A magnetic piston runs in a 6.0 mm air cylinder tube. Each of its two ends closes the magnet stack, guides the piston and seals it. Distances run outward from the stack's end face.

- Core: a 2.0 mm shank reaches 2.6 mm in, then an M1.6 stud to 7.0. Tightened with 0.1 N m from the outer end, before the piston goes into the tube.
- Wear ring: 5.94 OD, 4.0 bore, 2.9 long, next to the stack. The other one's outer edge is 25.5 mm away from this one's.
- Seal: a 6 x 3 x 2 U-cup for a groove 3 mm at the root and 2.5 wide, stretched on from the outer end.
- At the end of travel a flat wall stands 15.25 mm away, with an air port of up to 5 mm in it. Air must still get behind the piston if it touches.
- Thrust 19.8 N; greased once for life.
- 6,000 a year.

Only the wear ring and the seal should touch the bore, so everything else stays clear of it. The end is free-cutting brass C360, turned, grooved, reamed and tapped in one chucking so that all of it is concentric.

From the stack outward there is a 3.98 mm seat for the ring, 3 mm long, then a 5.7 mm land, the seal groove at 8.5 mm and a 5.4 mm nose. The ring has 0.06 mm of play in the bore and 0.02 on its seat, 0.08 in all. When the piston cocks, the nose moves 0.04 + 0.08 × 11.25 / 25.5 = 0.075 mm of its 0.30, so it can't scrape.

A reamed 2.0 mm bore, 4 mm deep, centres the end on the shank, with M1.6 beyond it to 7.8 mm. The seal groove starts past the thread, so its 3 mm root keeps 0.9 mm of wall round the drilling.

A 4 mm waist holds grease. At 1.5 mm wide it can't take the 2 mm seal by mistake.

Length is 14.25 mm, 1 mm short of the wall. A 1 x 1 mm slot across the nose takes the screwdriver, and lets air past if the nose covers the port.

The model, in FreeCAD:

```python
"""Piston end."""

from math import radians, tan
import FreeCAD as App
import Part
from FreeCAD import Vector

BORE = 6
CARRIAGE_L, STOP_PROUD = 40, 1
M1_6 = (1.6, 0.35, 1.25)
EDGE, TAP_EDGE, POINT = 0.3, 0.1, 140
TUBE_SEAT = 4
MAGNETS, MAGNET_T, YOKE_T = 4, 3, 1.5
POLE_PITCH = MAGNET_T + YOKE_T
HALF_STACK = (MAGNETS * POLE_PITCH + YOKE_T) / 2
PISTON_D, OVERTRAVEL = 5.7, 1
NOSE_D, NOSE_EDGE = 5.4, 0.1  # the overhanging noses stay 0.2 off the bore when the piston cocks on its wear rings
END_L = CARRIAGE_L / 2 + STOP_PROUD + TUBE_SEAT - OVERTRAVEL - HALF_STACK
RING_SEAT_D, RING_SEAT_L = 3.98, 3
SEAL_ROOT_D, SEAL_AT, SEAL_W = 3, 8.5, 2.5  # the standard groove of a 6 x 3 x 2 pneumatic U-cup, beyond the thread
WAIST_D, WAIST_AT, WAIST_L = 4, 4.5, 1.5  # holds grease, and is too narrow to take a cup by mistake
SLOT_W, SLOT_DEEP = 1, 1  # takes a screwdriver, and lets air behind the piston
ROD_D = 2
END_PILOT, PILOT_LEAD, END_TAP, END_DRILL = 4, 0.2, 7.8, 8.6  # an H7 pilot bore ahead of the thread centres each end on the shaft's h9 shank
Z = Vector(0, 0, 1)


def point_length(d):
    """Length of a drill's point."""
    return d / 2 / tan(radians(POINT / 2))


def turned(points):
    """A solid turned about Z from a half section of (radius, height) corners."""
    corners = [Vector(r, 0, z) for r, z in points]
    section = Part.Face(Part.makePolygon(corners + corners[:1]))
    return section.revolve(Vector(0, 0, 0), Z, 360)


def hole(d, depth, pointed=False, mouth=0.0):
    """A round hole up from the base, flat or pointed at the bottom, its mouth chamfered."""
    r = d / 2
    rim = [(r + mouth, 0), (r, mouth)] if mouth else [(r, 0)]
    return turned([(0, 0), *rim, (r, depth), (0, depth + pointed * point_length(d))])


def tapped(thread, depth, drilled):
    """A tapped hole up from the base."""
    drill = hole(thread[2], drilled, pointed=True)
    return drill.fuse(hole(thread[0], depth, mouth=TAP_EDGE))


end = turned([
    (0, 0),
    (RING_SEAT_D / 2 - EDGE, 0),
    (RING_SEAT_D / 2, EDGE),
    (RING_SEAT_D / 2, RING_SEAT_L),
    (PISTON_D / 2, RING_SEAT_L),
    (PISTON_D / 2, WAIST_AT),
    (WAIST_D / 2, WAIST_AT),
    (WAIST_D / 2, WAIST_AT + WAIST_L),
    (PISTON_D / 2, WAIST_AT + WAIST_L),
    (PISTON_D / 2, SEAL_AT),
    (SEAL_ROOT_D / 2, SEAL_AT),
    (SEAL_ROOT_D / 2, SEAL_AT + SEAL_W),
    (NOSE_D / 2, SEAL_AT + SEAL_W),
    (NOSE_D / 2, END_L - NOSE_EDGE),
    (NOSE_D / 2 - NOSE_EDGE, END_L),
    (0, END_L),
])
end = end.cut(tapped(M1_6, END_TAP, END_DRILL))
end = end.cut(hole(ROD_D, END_PILOT, mouth=PILOT_LEAD))
slot = Part.makeBox(BORE, SLOT_W, SLOT_DEEP, Vector(-BORE / 2, -SLOT_W / 2, END_L - SLOT_DEEP))
end = end.cut(slot)

result = end.removeSplitter()
Part.show(result)
```
